- Fixed housing of a hip exoskeleton's planetary drive: 12 N m at the output, 10.8 N m of it reacted by the ring gear.
- Datum: hip axis, z = 0 at the output flange, z outward from the wearer.
- Shaft seal 30 × 37 × 4 at z 2.6; ball bearing 30 × 42 × 7 at z 7.6, bonded in.
- Ring gear: 48.98 mm outside, 8 wide, from z 16.5, with a round 4 mm key at radius 25.4, angle 0.
- Planet gears: z 16.5 to 24.5, with 0.2 mm of float each way; their tips reach radius 21.88, or 21.68 at the chamfered ends.
- The motor's seat closes the case at z 26.8 with a 48.98 mm spigot and six M2.5 screws at radius 33.8, at 30°, 90° and so on.
- Bracket: 41.2 mm bore, face at z 6.42; M3 screws at radius 25.5, at 0, 90, 135, 180, 225 and 270°, M4 at ±45°.
- Room: radius 37, but only 33 at 180°, where a cover boss passes. Sweat and motor heat.
- Mass is worn on the hip; 4,000 a year.

Seal, bearing and ring gear must share one axis. I turn the case from 6061-T6 and cut all three seats in the same chucking, stepping up from 37 to 42.02 to 49 mm. Each part drops in from the motor's side.

The step under the ring has to clear the planets. When they float in to z 16.3, their ends sweep to radius 21.68. A 0.8 mm chamfer on the step would stand at 21.01 + 0.6 = 21.61 there, and hard teeth would scrape 0.07 mm into the aluminium. I make the chamfer 1.2 mm, so that it stands at 21.01 + 1.0 = 22.01 and leaves a gap of 0.33 mm.

The ring's torque puts about 10.8 / 0.0245 = 440 N on the key if the bond gives nothing. The key lies mostly in the case and reaches 1.1 mm into the ring.

A 41 mm nose centres the case in the bracket, and the shoulder behind it takes six M3 and two M4 blind threads. Even their drill points stop short of the ring's seat at z 16.5.

To save weight, eight flutes are milled between the screws. They leave 2 mm of wall round the bearing and 1.8 mm round the ring. The 72.4 mm flange is milled flat between its screws. Black anodising resists sweat and radiates heat; seats and threads are masked.

CAD program (CadQuery, mm):

```python
"""Gear case."""

from math import cos, radians, sin, tan
import cadquery as cq


def sind(angle):
    return sin(radians(angle))


def cosd(angle):
    return cos(radians(angle))


def tand(angle):
    return tan(radians(angle))


def polar(radius, angle):
    return radius * cosd(angle), radius * sind(angle)


FLANGE_Y = 184                       # the drives' output flanges, from the middle
LINER_T = 2
BAND_Y = 228
BAND_T = 43
RIM = BAND_T - LINER_T
PLATE_T = 3.42
BRACKET_Y = BAND_Y - RIM             # inner face of the hip bracket
GEAR_Z = 16.5
GEAR_W = 8
BOND_GAP = 0.02                      # of what slides on and is held by retaining compound
RING_D, KEY_D, KEY_R, KEY_PLAY = 49, 4, 25.4, 0.05  # the ring slides in over a round key
OUTPUT_BEARING = (30, 42, 7)         # 6806
SEAL = (30, 37, 4)
OUTPUT_SEAT = OUTPUT_BEARING[1] + BOND_GAP
BEARING_Z = 7.6
SEAL_Z = 2.6
NOSE_D, NOSE_Z, MOUNT_Z = 41, 1.3, BRACKET_Y + PLATE_T - FLANGE_Y
CASE_D, CASE_TOP, FLANGE_D, FLANGE_FLAT, CASE_FLANGE_T = 57.6, 26.8, 72.4, 32.6, 2.5
MOUNT_R, MOUNT_ANGLES, STOP_ANGLES = 25.5, (0, 90, 135, 180, 225, 270), (45, -45)
FLUTE_R, FLUTE_ANGLES = 8, [22.5 + 45 * k for k in range(8)]
FLUTES = ((31, 15), (34.3, 23.5))    # their centres' radius and their top: deep round the bearing, shallow round the ring gear
LID_SCREW_R, SCREW_ANGLES = 33.8, range(30, 360, 60)
LID_TOP = 53.8


def chamfered(*corners):
    """The (r, z) corners of a turned section; a third number is the chamfer at that corner."""
    points = []
    for before, (r, z, *size), after in zip(corners[-1:] + corners[:-1], corners, corners[1:] + corners[:1]):
        ways = [(cq.Vector(*other[:2]) - cq.Vector(r, z)).normalized() for other in (before, after)] if size else []
        points += [(r + way.x * size[0], z + way.y * size[0]) for way in ways] or [(r, z)]
    return points


def turned(points):
    """The (r, z) half section turned about the z axis."""
    return cq.Workplane("XZ").polyline(points).close().revolve(360, (0, 0, 0), (0, 1, 0))


PITCH = {2.5: 0.45, 3: 0.5, 4: 0.7}
CLEARANCE = {2.5: 2.9, 3: 3.4, 4: 4.5}
MOUNT_THREAD = 7.5
STOP_THREAD = 7


def drill_depth(d, thread):
    """Full-diameter depth of the tap drill under a blind thread."""
    return thread + 2 * PITCH[d]


def tapped(d, thread):
    """A blind tapped hole from z = 0 up, with its drill's point."""
    core, depth = (d - PITCH[d]) / 2, drill_depth(d, thread)
    return turned([(0, 0), (d / 2, 0), (d / 2, thread), (core, thread), (core, depth), (0, depth + core / tand(59))])


CASE_SECTION = chamfered(
    (16.5, NOSE_Z), (NOSE_D / 2, NOSE_Z, 0.5), (NOSE_D / 2, MOUNT_Z), (CASE_D / 2, MOUNT_Z, 0.3), (CASE_D / 2, CASE_TOP - CASE_FLANGE_T),
    (FLANGE_D / 2, CASE_TOP - CASE_FLANGE_T, 0.3), (FLANGE_D / 2, CASE_TOP, 0.3), (RING_D / 2, CASE_TOP, 0.3), (RING_D / 2, GEAR_Z),
    (OUTPUT_SEAT / 2, GEAR_Z, 1.2), (OUTPUT_SEAT / 2, BEARING_Z), (SEAL[1] / 2, BEARING_Z, 0.5), (SEAL[1] / 2, SEAL_Z), (16.5, SEAL_Z))  # the 1.2 clears the planets' ends
FLANGE_CORNERS = [polar(FLANGE_FLAT / cosd(30), angle) for angle in SCREW_ANGLES]   # the flange is milled flat between its screws

case = turned(CASE_SECTION).intersect(cq.Workplane("XY").polyline(FLANGE_CORNERS).close().extrude(LID_TOP))
for radius, top in FLUTES:
    case = case.cut(
        cq.Workplane("XY").pushPoints([polar(radius, angle) for angle in FLUTE_ANGLES]).circle(FLUTE_R).extrude(top))
for angles, d, thread in ((MOUNT_ANGLES, 3, MOUNT_THREAD), (STOP_ANGLES, 4, STOP_THREAD)):
    for angle in angles:
        case = case.cut(tapped(d, thread).translate((*polar(MOUNT_R, angle), MOUNT_Z)))
case = case.cut(
    cq.Workplane("XY").pushPoints([polar(LID_SCREW_R, angle) for angle in SCREW_ANGLES])
    .circle(CLEARANCE[2.5] / 2).extrude(LID_TOP))
case = case.cut(
    cq.Workplane("XY", origin=(KEY_R, 0, GEAR_Z)).circle((KEY_D + KEY_PLAY) / 2).extrude(2 * GEAR_W))

result = case
```
